This part is one side of the entry half of a carton conveyor, 60 a year. In mm, x counts back from the joint with the other half, and heights from the floor. A bed with its top at 638 has M6 screws at height 576, x 147, 249, 351, 453 and 555. The tail roller's 15 mm axle lies at x 725, height 584, and moves 28 mm inward and 13 outward; its block has M6 screws at x 683 and 743, heights 569 and 599. More M6 screws hold a guide post at x 630, heights 576 and 612, the joint at x 40, heights 576 and 512, and a cable clip at x 453, height 512. A 50 mm leg below 481 has two at x 617 and 693, 17 mm from the outer face. Midway between legs 1,160 mm apart it bears 200 N; it is wiped damp.

All these neighbours but the leg meet one upright face, so a single laser-cut sheet of 304 places every hole, and two folds make it stiff. It is 3 mm thick and brushed, as hands touch it.

The web runs from 481 to 641 mm. The top lip turns 22 mm inward and covers the edge of the bed. The bottom flange is 50 mm wide like the leg, and has two 8 mm holes for weld nuts, so the leg bolts on from below.

The axle passes through a slot 15.5 mm wide, in which it slides to tension the belt. Most M6 holes are 6.6 mm. The lower one at the joint is 8.7 mm for a clinch nut, as no bed lies behind it. One more 6.6 mm hole, at x 453 and height 512 mm, is for a cable clip.

Bending is slight: 200 × 1,160 / 4 / 12,800 = 4.5 MPa in the web alone.

The model, in CadQuery:

```python
"""Near tail side.

The outer face is y = 0, and z is the height from the floor. The joint lies at x = -25 and the entry toward -x: a place that the brief gives as x is at -25 - x here.
"""

import cadquery as cq

CLEAR = {3: 3.4, 4: 4.5, 5: 5.5, 6: 6.6, 8: 9, 10: 11}
WELD_HOLE = {6: 8, 8: 10.5}
CLINCH_HOLE = 8.7


def both_sides(*points):
    return [(x, side * y) for x, y in points for side in (-1, 1)]


LOW, BED_TOP, ROLLER, TAIL, LEG = 481, 638, 108, -750, -680  # top: of the slider bed; tail: x of the roller
SIDE_T = 3
SIDE_LIP = 22
SIDE_FOOT = 50
CARTON_SPLIT = -25
CARTON_SCREW_Z, CARTON_SCREWS = 576, [-580 + 102 * k for k in (0, 1, 2, 3, 4)]
SPLICE_X = CARTON_SPLIT - 40
CLIP_SCREW = (CARTON_SCREWS[1], 512)
LEG_BOLT_X = 38
LEG_BOLT_Y = 17
AXLE_D = 15
TAKE_UP_SLOT = (-28, 13)
TAKE_UP_BOLTS = both_sides((-42, 15), (18, 15))
POST_X = -655
POST_BOLT_Z = (CARTON_SCREW_Z, 612)

axle_z = BED_TOP - ROLLER / 2
take_up_bolts = [(TAIL - dx, axle_z + dz) for dx, dz in TAKE_UP_BOLTS]
POST_BOLTS = [(POST_X, z) for z in POST_BOLT_Z]
CARTON_BED_SCREWS = [(x, CARTON_SCREW_Z) for x in CARTON_SCREWS]
CARTON_BED_HOLES = CARTON_BED_SCREWS + POST_BOLTS + [(SPLICE_X, CARTON_SCREW_Z)]
xs = (-790, CARTON_SPLIT - 0.5)

top = BED_TOP + SIDE_T
bend = 2 * SIDE_T  # outside radius; the inside radius is SIDE_T

plate = (
    cq.Workplane("YZ", origin=(xs[0], 0, 0))
    .moveTo(SIDE_LIP, top)
    .lineTo(bend, top)
    .tangentArcPoint((0, top - bend), relative=False)
    .lineTo(0, LOW + bend)
    .tangentArcPoint((bend, LOW), relative=False)
    .lineTo(SIDE_FOOT, LOW)
    .lineTo(SIDE_FOOT, LOW + SIDE_T)
    .lineTo(bend, LOW + SIDE_T)
    .tangentArcPoint((SIDE_T, LOW + bend), relative=False)
    .lineTo(SIDE_T, top - bend)
    .tangentArcPoint((bend, top - SIDE_T), relative=False)
    .lineTo(SIDE_LIP, top - SIDE_T)
    .close()
    .extrude(xs[1] - xs[0])
)

# slot for the tail roller's axle
plate = plate.cut(
    cq.Workplane("XZ")
    .center(TAIL - sum(TAKE_UP_SLOT) / 2, axle_z)
    .slot2D(TAKE_UP_SLOT[1] - TAKE_UP_SLOT[0] + AXLE_D + 0.5, AXLE_D + 0.5)
    .extrude(-SIDE_T)
)

# holes through the web
for d, places in [
    (CLEAR[6], CARTON_BED_HOLES + [CLIP_SCREW] + take_up_bolts),
    (CLINCH_HOLE, [(SPLICE_X, 512)]),
]:
    plate = plate.cut(cq.Workplane("XZ").pushPoints(places).circle(d / 2).extrude(-SIDE_T))

# weld-nut holes in the foot
plate = plate.cut(
    cq.Workplane("XY", origin=(0, 0, LOW))
    .pushPoints([(LEG - LEG_BOLT_X, LEG_BOLT_Y), (LEG + LEG_BOLT_X, LEG_BOLT_Y)])
    .circle(WELD_HOLE[6] / 2)
    .extrude(SIDE_T)
)

result = plate
```
